This part sits between a pouch cell and the circuit board above it in a small quadcopter. It cushions the cell in hard landings and must give way as the cell ages.

Measure from the film that covers the cell. The cell is 17 x 22 mm in plan, with its top edges rounded at 1.2 mm. The board's smooth underside is 1.4 mm above the film. Allow 0.2 mm for tolerance and 0.7 mm for swelling. The part must not press on a new cell, and it must stay with the cell when the board is lifted off for repair. Quantity: 100,000 a year, one per craft.

A new cell should be free and a swollen one should meet something soft. Foam 1 mm thick leaves 0.4 mm below the board at first. After 0.7 mm of swelling the space is 0.7 mm, so the foam is squeezed by 30%. If the 0.2 mm of tolerance also goes the wrong way, it is squeezed by half, which calls for a soft grade.

The cell's top is flat over 17 - 2.4 = 14.6 mm by 22 - 2.4 = 19.6 mm. A pad of 14 x 18 mm stays on that flat and spreads the pressure over most of it. The corners are rounded at 1.5 mm so that they don't lift easily.

Adhesive on the lower face only keeps the pad on the cell and lets the board come away clean. It is cut from tape with a steel-rule die.

The model, in build123d:

```python
"""Top pad."""

from build123d import *

pad_w = 14
pad_l = 18
top_pad_t = 1
sheet_corner_r = 1.5

with BuildPart() as p:
    with BuildSketch():
        RectangleRounded(pad_w, pad_l, sheet_corner_r)
    extrude(amount=top_pad_t)

result = p.part
```
